In the base of a welding robot, a standing tube leads the cables up through the turning joint and keeps the joint's grease away from them. Heights count from the underside of the base's iron deck, where the tube is held in a 51 mm bore, 18.5 mm long, with a 60 mm flat round it below. Around the tube a gear with a 56 mm bore turns; a rubber lip seal for a 50 mm shaft runs on it at 127 to 135 mm, and above that it passes a 54 mm hole in the turret, which opens into the turret's cable room at 162 mm. The turret swings 340° at up to 225°/s. A plastic liner of 45 mm outside diameter goes inside. 1,500 are needed a year.

The tube has to stand firm, hold grease at its foot and give the lip a smooth track. Steel C45, turned from bar, does all three; the press seat and the seal's track are ground.

The seat is 51.08 mm in the 51 mm bore, so 0.08 mm of interference holds and seals it without screws. The rest is 50 mm, as the seal asks. Because the seat is about 1 mm larger, the ground track passes through the bore untouched when the tube is pushed up from below. A 2 mm taper joins the two diameters and leads the seat in. A 54 mm collar, 4 mm thick, stops against the deck's underside.

The bore is 45 mm for the liner, which leaves a 2.5 mm wall. Outside, 3 mm stays free to the turning gear and 2 mm to the turret. The tube ends at 162 mm, level with the floor of the turret's cable room. The turret is lowered over this end with the seal already in it. A plain 0.5 mm chamfer would narrow the end only to 49 mm, 2.5 mm wider than the lip needs; it could catch the unstretched lip and cut it or fold it back, and grease would then reach the cables. So the top has a smooth taper at 20° to the axis, from 50 to 46.5 mm over 4.8 mm, and the bore's edge there a chamfer of only 0.2 mm, so that a rim of 0.55 mm is left.

CAD program (build123d, mm):

```python
"""J1 cable tube."""

from build123d import *
from build123d.topology import SkipClean

LEAD = 0.5  # lead-in chamfer


def half_section(points):
    """The face that a revolve about z turns, from points (diameter, z)."""
    return Face(Wire.make_polygon([(d / 2, 0, z) for d, z in points]))


def steps(z, *lands):
    """Points (diameter, z) of a stepped round from z on; each land is (diameter, z where it ends)."""
    points = []
    for d, end in lands:
        points += [(d, z), (d, end)]
        z = end
    return points


def machine(builder, features):
    """Takes the features, one by one, off the part that is being built."""
    part = builder.part
    with SkipClean():
        for feature in features:
            part = part.cut(*feature.solids())
    add(part, mode=Mode.REPLACE)


TUBE_D, TUBE_SEAT = 50, 51


def turned(outside, inside=(), edge=LEAD):
    """The closed section of a turned piece from its outer and inner points (diameter, z), with its square edges chamfered."""
    loop = list(outside) + (list(inside)[::-1] or [(0, outside[-1][1]), (0, outside[0][1])])
    section = []
    for k, (d, z) in enumerate(loop):
        a, b = (Vector((p[0] - d) / 2, p[1] - z) for p in (loop[k - 1], loop[(k + 1) % len(loop)]))
        size = min(edge, a.length / 2 - 0.1, b.length / 2 - 0.1)
        drilled_step = k >= len(outside) and d < 15 and outside[0][1] < z < outside[-1][1]
        if d and b.normalized().cross(a.normalized()).Z > 0.999 and size >= 0.2 and not drilled_step:
            section += [(d + 2 * size * v.normalized().X, z + size * v.normalized().Y) for v in (a, b)]
        else:
            section.append((d, z))
    return section


def revolved(section, *features):
    """A piece that is turned, then drilled and milled."""
    with BuildPart() as piece:
        revolve(half_section(section), Axis.Z)
        machine(piece, features)
    return piece.part


J1_TUBE_FIT = 0.08
J1_TUBE_LEAD = [(TUBE_SEAT + J1_TUBE_FIT, 18), (TUBE_D, 20)]
J1_TUBE_TOP = [(TUBE_D, 157.2), (46.5, 162)]  # smooth 20 degree taper that spreads the seal's lip
J1_TUBE = turned(steps(-4, (54, 0), J1_TUBE_LEAD[0]) + [J1_TUBE_LEAD[1], *J1_TUBE_TOP], steps(-4, (45, 161.8)) + [(45.4, 162)])

result = revolved(J1_TUBE)
```
